Close the wiring box of a robot tool with this lid. The box's rim is 190 x 104 mm with 16 mm corner radii, and the lid may not stick out past it. From the rim's centre, there are M3 threads at x = -66, 0 and 66 on both y = ±48, and at x = ±91 on y = 0.

A soft foam cord lies in a groove inside the screws. It has to be squeezed flush with the rim, and pushes back with about 0.2 N per mm of length. Inside, a board has signal lamps that a fitter must read without opening anything.

The tool works in dust and gets knocked by bags and tools now and then. 40 lids a year.

The lamps have to show, so the lid is clear, and since it gets knocked I take polycarbonate, where acrylic would crack.

It is a flat sheet, 4 mm thick, cut to the rim's 190 x 104 mm outline. The thickness has to keep the cord squeezed between screws, which are at most 66 mm apart. A 20 mm wide edge strip under 0.2 N/mm bends by at most 0.2 mm over that length, which still leaves the cord squeezed.

Eight 3.4 mm holes give the M3 screws some play, so the sheet can grow with warmth without being strained. Button heads rest on the flat surface. There are no countersinks, which would wedge the plastic apart.

The groove is in the box, so the lid needs no machining on its faces. It is drilled and then routed, with the protective film left on to keep the window free of scratches.

CAD program (OpenSCAD, mm):

```openscad
// Box lid. Clear, so that the board's lamps show.

$fn = 96;

CLEARANCE_3 = 3.4;
BOX_L = 170;
BOX_W = 84;
BOX_R = 6;
BRIM_W = 10;
LID_T = 4;
LID_PITCH = 66;
LID_OUT = 6;
LID_HOLES = [
    for (s = [-1, 1], k = [-1, 0, 1]) [k * LID_PITCH, s * (BOX_W / 2 + LID_OUT)],
    for (s = [-1, 1]) [s * (BOX_L / 2 + LID_OUT), 0]
];
eps = 0.01;

// The box's outline, so far outside its wall.
module box_outline(out) {
    offset(r = BOX_R + out)
        square([BOX_L - 2 * BOX_R, BOX_W - 2 * BOX_R], center = true);
}

difference() {
    linear_extrude(LID_T)
        box_outline(BRIM_W);
    for (p = LID_HOLES)
        translate([p[0], p[1], -eps])
            cylinder(d = CLEARANCE_3, h = LID_T + 2 * eps);
}
```
